Close the inner side of a cast aluminium wheel leg, keep its grease in, and carry the pivot shaft's inner bearing. Datum: the pivot axis in the joint face; y up, z towards the leg.

- Joint outline: radius 43 at the pivot and 64 at the hub, 213.2 below, with a round flange of 112 about the pivot. Sealant closes the joint.
- M5 threads: (±51.5, −66), (±60.3, −155), (±64.5, −213.2), (±32.3, −269.1). 5 mm dowels: (±55.8, −110).
- Bearing: sealed on both sides, 52 across, 20.6 wide, from z = 0 to −20.6; up to 14.5 kN radially.
- At the hub, a turning 38 mm washer reaches z = −5.
- The frame's steel seat is 112 across, with a bore of 66, 17.5 deep. The leg is clamped to it through this part by M8 bolts on a 96 circle at 0, 45, 90, 135, 180 and 270 degrees, and 10 mm dowels at 15 and 165.
- An M16 × 1.5 grease plug at (0, −125).

Mud and water outside. 480 a year.

A lid with a deep bearing nose would waste most of a milled block, and 480 a year will not repay a die. I sand-cast it in A356 with a 5 mm wall. The joint face, bearing seat and filler are then cut in one set-up, so the seat stands square to the joint.

The nose is 65.9 mm across and fits the frame's 66 mm bore. It runs to z = −23 and leaves a lip behind the bearing. Its wall round the 52 mm seat is 6.9 mm thick, and the seat bore backs it up. The 14.5 kN presses the seat with only 14,500 / (52 × 20.6) = 13.5 MPa.

A 112 mm flange matches the frame's seat. At the hub, a dish 7 mm deep leaves 2 mm over the turning washer. Lobes of 13 mm carry the screws and dowels outside the grease room. The filler's boss is 9 mm thick, for the plug's thread. Dowel holes are 0.03 mm over size, so the cover slips on.

The model, in build123d:

```python
"""Leg cover."""

import math
from build123d import *

def circle_of(diameter, angles):
    return [(diameter / 2 * math.cos(math.radians(a)), diameter / 2 * math.sin(math.radians(a))) for a in angles]


CLEAR = {3: 3.4, 4: 4.5, 5: 5.5, 6: 6.6, 8: 9, 10: 11, 12: 13.5}
BEARINGS = {6004: (20, 42, 12), 6202: (15, 35, 11), 6203: (17, 40, 12), 6206: (30, 62, 16), 3205: (25, 52, 20.6), 3206: (30, 62, 23.8)}
SEAT = {number: outside + 0.02 for number, (_, outside, _) in BEARINGS.items()}  # H7: the outer rings stand still under their load, and slide in
DOWEL_PLAY = 0.03
LEG_LENGTH = 213.2
HUB_AT = (0, -LEG_LENGTH)
SEAT_BORE = 66
BOLT_CIRCLE = 96
SETTING_STEP = 15
FLANGE_BOLTS, LONG_BOLT = circle_of(BOLT_CIRCLE, range(0, 181, 45)), (0, -BOLT_CIRCLE / 2)
FLANGE_DOWELS = circle_of(BOLT_CIRCLE, (SETTING_STEP, 180 - SETTING_STEP))
FLANGE_DOWEL = (10, 18)
COVER_T = 5
LEG_R = (43, 64)
FLANGE_R = 56
DISH_DEEP = 7
SPIGOT_DEEP = 23
FILLER_AT = (0, -125)
FILLER_BOSS = (28, 9)
LEG_SLOPE = (LEG_R[1] - LEG_R[0]) / LEG_LENGTH
COVER_SCREWS = [*[(s * (LEG_R[0] + 2 + LEG_SLOPE * v), -v) for v in (66, 155) for s in (-1, 1)], *[(x, y - LEG_LENGTH) for x, y in circle_of(2 * LEG_R[1] + 1, (180, 240, 300, 360))]]
COVER_DOWELS = [(s * (LEG_R[0] + 2 + LEG_SLOPE * 110), -110) for s in (-1, 1)]
LOBE_D = 13
CUT, LOW = Mode.SUBTRACT, (Align.CENTER, Align.CENTER, Align.MIN)
PLANES = {"z": Plane.XY, "x": Plane.YZ, "y": Plane.XZ}  # points on them are (x, y), (y, z) and (x, z)
CENTRE = [(0, 0)]


def outline(points):
    """A face from its corners: (x, y), or (x, y, radius)."""
    spots, corners = [Vector(p[0], p[1]) for p in points], []
    for k, c in enumerate(spots):
        a, b = (spots[k - 1] - c).normalized(), (spots[(k + 1) % len(spots)] - c).normalized()
        r, half = points[k][2] if len(points[k]) > 2 else 0, math.radians(a.get_angle(b)) / 2
        corners.append([c + a * (r / math.tan(half)), c + (a + b).normalized() * (r / math.sin(half) - r), c + b * (r / math.tan(half))] if r else [c])
    with BuildSketch() as sketch:
        with BuildLine():
            for before, corner in zip([corners[-1], *corners], corners):
                Line(before[-1], corner[0])
                if len(corner) > 1:
                    ThreePointArc(*corner)
        make_face()
    return sketch.face()


def pear(small, large, length):
    """Two circles, at the origin and length below it, with their tangents."""
    s = (large - small) / length
    c = math.sqrt(1 - s * s)
    with BuildSketch() as sketch:
        with BuildLine():
            top = ThreePointArc((small * c, small * s), (0, small), (-small * c, small * s))
            bottom = ThreePointArc((-large * c, large * s - length), (0, -length - large), (large * c, large * s - length))
            Line(top @ 1, bottom @ 0)
            Line(bottom @ 1, top @ 0)
        make_face()
    return sketch.face()


def prism(face, start, end, along="z", mode=Mode.ADD, taper=0):
    way = Vector(*(along == axis for axis in "xyz"))
    extrude(Pos(way * start) * (PLANES[along] * face), amount=abs(end - start), dir=way * math.copysign(1, end - start), taper=taper, mode=mode)


def rounds(points, diameter, start, end, along="z", mode=Mode.ADD):
    middle = Pos(Vector(*(along == axis for axis in "xyz")) * ((start + end) / 2))
    with Locations(*[middle * PLANES[along].location * Pos(*p) for p in points]):
        Cylinder(diameter / 2, abs(end - start), mode=mode)


def holes(points, diameter, start, end, along="z"):
    rounds(points, diameter, start, end, along, CUT)


def cones(points, first, last, start, end, mode=Mode.ADD):
    low, high = (first, last) if start < end else (last, first)
    with Locations(*[(*p, min(start, end)) for p in points]):
        Cone(low / 2, high / 2, abs(end - start), align=LOW, mode=mode)


def turned(profile, at=(0, 0), mode=Mode.ADD):
    """A round body from (diameter, z) or (diameter, z, corner radius)."""
    revolve(Pos(*at) * (Plane.XZ * outline([(d / 2, *rest) for d, *rest in profile])), Axis((*at, 0), (0, 0, 1)), mode=mode)


def broken(profile, size=0.5):
    """The profile (counter-clockwise, z up) with a chamfer on each square outer corner."""
    out = []
    for (d0, z0), (d, z), (d1, z1) in zip([profile[-1], *profile], profile, [*profile[1:], profile[0]]):
        a, b = Vector((d - d0) / 2, z - z0), Vector((d1 - d) / 2, z1 - z)
        if d and min(a.length, b.length) > 2 * size and a.normalized().cross(b.normalized()).Z > 0.99:
            a, b = a.normalized() * size, b.normalized() * size
            out += [(d - 2 * a.X, z - a.Y), (d + 2 * b.X, z + b.Y)]
        else:
            out.append((d, z))
    return out


def stepped(start, *steps, bore=0):
    """The profile of a shaft from (diameter, z where it ends)."""
    out, z = [(bore, start)], start
    for d, end in steps:
        out, z = [*out, (d, z), (d, end)], end
    return broken([*out, (bore, z)])


RACE_RELIEF = (32, 1)


def bearing_seat(at, number, face, way, relief=True, play=0):
    """A seat with a lead-in, sunk into the face; its floor touches the outer ring only."""
    d, deep = SEAT[number], BEARINGS[number][2] + play
    holes([at], d, face, face + way * deep)
    cones([at], d + 1, d, face, face + way * 0.5, CUT)
    if relief:
        holes([at], RACE_RELIEF[0], face, face + way * (deep + RACE_RELIEF[1]))


SEAT_LIP = 44
LEG_SPIGOT_D = SEAT_BORE - 0.1


def leg_cover_room():
    with BuildPart() as p:
        turned([(0, 0), (0, -DISH_DEEP), (2 * LEG_R[1] - 32, -DISH_DEEP, 3), (2 * LEG_R[1] - 22, 0)], HUB_AT)
        cones(CENTRE, SEAT_LIP - 5, SEAT_LIP - 7, 0, COVER_T - SPIGOT_DEEP)
    return p.part


def leg_cover_casting(stock=0):
    """stock is left on the spigot and on the face that sits on the frame."""
    with BuildPart() as p:
        prism(pear(*LEG_R, LEG_LENGTH), 0, -COVER_T, taper=2)
        cones(CENTRE, 2 * FLANGE_R, 2 * FLANGE_R - 0.4, 0, -COVER_T - stock)
        cones([*COVER_SCREWS, *COVER_DOWELS], LOBE_D, LOBE_D - 0.4, 0, -COVER_T)
        dish = [(0, 0), (2 * LEG_R[1] - 14, 0), (2 * LEG_R[1] - 14, -COVER_T + 0.5), (2 * LEG_R[1] - 24, -COVER_T - DISH_DEEP, 3), (0, -COVER_T - DISH_DEEP)]
        turned(dish, HUB_AT)
        cones([FILLER_AT], FILLER_BOSS[0] + 2, FILLER_BOSS[0], -COVER_T, -FILLER_BOSS[1])
        if stock:
            cones(CENTRE, LEG_SPIGOT_D + 2 * stock + 1, LEG_SPIGOT_D + 2 * stock, -COVER_T, -SPIGOT_DEEP - stock)
        else:
            turned(stepped(-SPIGOT_DEEP, (LEG_SPIGOT_D, -COVER_T + 1)))
        add(leg_cover_room(), mode=CUT)
    return p.part


with BuildPart() as p:
    add(leg_cover_casting())
    bearing_seat(CENTRE[0], 3205, 0, -1, False)
    holes(CENTRE, SEAT_LIP, -SPIGOT_DEEP, 0)
    holes([FILLER_AT], 16, -FILLER_BOSS[1], 0)
    holes([*FLANGE_BOLTS, LONG_BOLT], CLEAR[8], -COVER_T, 0)
    holes(COVER_SCREWS, CLEAR[5], -COVER_T, 0)
    holes(COVER_DOWELS, 5 + DOWEL_PLAY, -COVER_T, 0)
    holes(FLANGE_DOWELS, FLANGE_DOWEL[0] + DOWEL_PLAY, -COVER_T, 0)

result = p.part
```
